On the driven axle of a rail vehicle, a chain sprocket must stay 11 mm outward of the roller beside it. The part that keeps them apart goes over the 20 mm axle and bears on the flat end faces of both; all three turn together, and keys carry the torque, so it sees only light end thrust. The chain overhangs the sprocket's inner face by 5 mm and its plates come within 17.5 mm of the axle's centre, where nothing may touch them. The place is damp, and 60 vehicles a year need one each.

Only the length has to be right here: 11 mm, with square ends, so that the sprocket runs in line with its partner. The chain sets the outside. Its plates pass over nearly half of this part at a radius of 17.5 mm, so I stop at 14 (28 mm across) and keep 3.5 mm clear.

The bore is 21 mm. It slides over the 20 mm axle without a fit, because the end faces locate the part and nothing depends on its being centred. That leaves a 3.5 mm wall and 269 mm² of end face, plenty for a light thrust. A slice sawn from 6061 tube and deburred is enough. Aluminium doesn't rust in the damp, and the loose bore lets the part slide off the axle for service.

The model, in build123d:

```python
"""Sprocket spacer."""

import math
from functools import cache
from build123d import *

SPACER_L = 36
SPROCKET_L = 25
ADD = Mode.ADD


def outline(points, plane=Plane.XY):
    """A face through the corners (u, v) or (u, v, radius)."""
    edges, corners = [], [Vector(p[0], p[1]) for p in points]
    ends = []
    for k, (point, here) in enumerate(zip(points, corners)):
        back, on = (corners[k - 1] - here).normalized(), (corners[(k + 1) % len(points)] - here).normalized()
        r, half = point[2] if len(point) > 2 else 0, math.radians(back.get_angle(on)) / 2
        reach = r / math.tan(half) if r else 0
        ends.append((here + back * reach, here + on * reach))
        if r:
            edges.append(Edge.make_three_point_arc(ends[-1][0], here + (back + on).normalized() * (r / math.sin(half) - r), ends[-1][1]))
    edges += [Edge.make_line(a[1], b[0]) for a, b in zip(ends, ends[1:] + ends[:1]) if (a[1] - b[0]).length > 1e-6]
    return plane * Face(Wire(edges))


def rectangle(u0, u1, v0, v1, r=0):
    return [(u0, v0, r), (u1, v0, r), (u1, v1, r), (u0, v1, r)]


def spin(points, at=Location(), mode=ADD):
    """Revolves a section (radius, height) about the z axis of a place."""
    revolve(at * outline(points, Plane.XZ), axis=Axis(at.position, at.z_axis.direction), mode=mode)


@cache
def make_ring(bore, d, z0, z1):
    with BuildPart() as ring:
        spin(rectangle(bore / 2, d / 2, z0, z1))
    return ring.part


result = make_ring(21, 28, 0, SPACER_L - SPROCKET_L)
```
